Under the base of a robot vacuum's dock runs an L-shaped dust duct, open below. This part closes it, and must come off when the duct blocks. 50,000 a year.

Datum: x from the dock's centreline, y back from the bay's face, z up from the floor.
- Duct: one leg x −62 to 186, y −96 to −40; the other x 142 to 186, back to y 176. Corner radii: 30 outside the bend, 8 inside it, 12 at the rear end, 6 at the front leg's end.
- Its walls are 2 mm thick and end at z 3.5.
- Seven bosses, pilots for 2.2 mm screws with heads 4.2 × 1.8 mm, end at z 5.6: (−40, −102.4), (−40, −33.6), (130, −102.4), (110, −33.6), (192.4, −45), (135.6, 125), (192.4, 160).
- Suction inside: up to 20 kPa.
- Nothing may touch the floor.

Only 3.5 mm lies between the duct's walls and the floor, so the cover is a flat 2 mm plate, which leaves 1.5 mm underneath. It follows the walls' outer edge, with a 13 mm ear at each boss.

Suction pulls the plate on to the walls, so the screws carry little more than its weight. Over the 56 mm leg, 20 kPa bends it with 0.02 × 56²/8 = 7.8 N mm per mm, or 12 MPa, which ABS bears.

Screw heads would scrape the floor on a flat plate. Each ear therefore rises to its boss at z 5.6 and has a hollow from below, 5 mm across. The head bears at z 3.6 and ends at 1.8, inside the plate.

A rim 1.2 mm thick and 1.5 mm high reaches up inside the duct's walls with 0.4 mm of play. It places the cover before any screw is in, and lengthens the leak path. Everything draws straight up or down, so the mould needs no slide.

The cover's length sets that play. The duct measures 272 mm from front to rear; if cover and base shrink unequally by 0.2%, they differ by 0.5 mm. A rim with 0.1 mm of play would have only 0.2 mm to spare in all, and would jam; with 0.4 mm it has 0.8 mm. The raised part of each ear is 8 mm across, so that it too clears the wall beside it by 0.4 mm. The farthest screws lie 350 mm apart, and can be out by 0.7 mm: holes of 2.5 mm would allow 0.3 mm, but holes of 3 mm allow 0.8 mm, and the 4.2 mm heads still cover them.

The part in CadQuery (millimetres):

```python
"""Duct cover. It unscrews, to clear a blockage; the suction draws it tight."""

import cadquery as cq

THIN = 2.0
SMALL_CLEAR = 3.0  # wide for 2.2 mm screws: cover and base may shrink unequally
PLAY = 0.4  # for the same reason, between the cover and the duct's walls
PORT_HALF = 58
DUCT_Z, DUCT_X, DUCT_Y = 3.5, (142, 186), (-96, -40)
DUCT_SCREWS, DUCT_SCREW_Z = [(-40, -102.4), (-40, -33.6), (130, -102.4), (110, -33.6), (192.4, -45), (135.6, 125), (192.4, 160)], 5.6
RISER = (160, 154)


def discs(d, z0, z1):
    return cq.Workplane("XY", origin=(0, 0, z0)).pushPoints(DUCT_SCREWS).circle(d / 2).extrude(z1 - z0)


def duct_plan(out, z):
    (x0, x1), (y0, y1), end = DUCT_X, DUCT_Y, RISER[1] + 22
    left = -PORT_HALF - 4
    return (
        cq.Workplane("XY", origin=(0, 0, z))
        .moveTo(left + 6, y0)
        .lineTo(x1 - 30, y0)
        .tangentArcPoint((30, 30))
        .lineTo(x1, end - 12)
        .tangentArcPoint((-12, 12))
        .lineTo(x0 + 12, end)
        .tangentArcPoint((-12, -12))
        .lineTo(x0, y1 + 8)
        .tangentArcPoint((-8, -8))
        .lineTo(left + 6, y1)
        .tangentArcPoint((-6, -6))
        .lineTo(left, y0 + 6)
        .tangentArcPoint((6, -6))
        .close()
        .offset2D(out)
    )


lip = duct_plan(-PLAY, DUCT_Z).extrude(1.5).cut(duct_plan(-PLAY - 1.2, DUCT_Z).extrude(1.5))

cover = (
    duct_plan(THIN, DUCT_Z - THIN)
    .extrude(THIN)
    .union(discs(13, DUCT_Z - THIN, DUCT_Z))
    .union(discs(8, DUCT_Z, DUCT_SCREW_Z))  # these clear the walls by PLAY too
    .cut(discs(5, DUCT_Z - THIN, DUCT_SCREW_Z - THIN))
    .cut(discs(SMALL_CLEAR, DUCT_SCREW_Z - THIN, DUCT_SCREW_Z))
    .union(lip)
)

result = cover
```
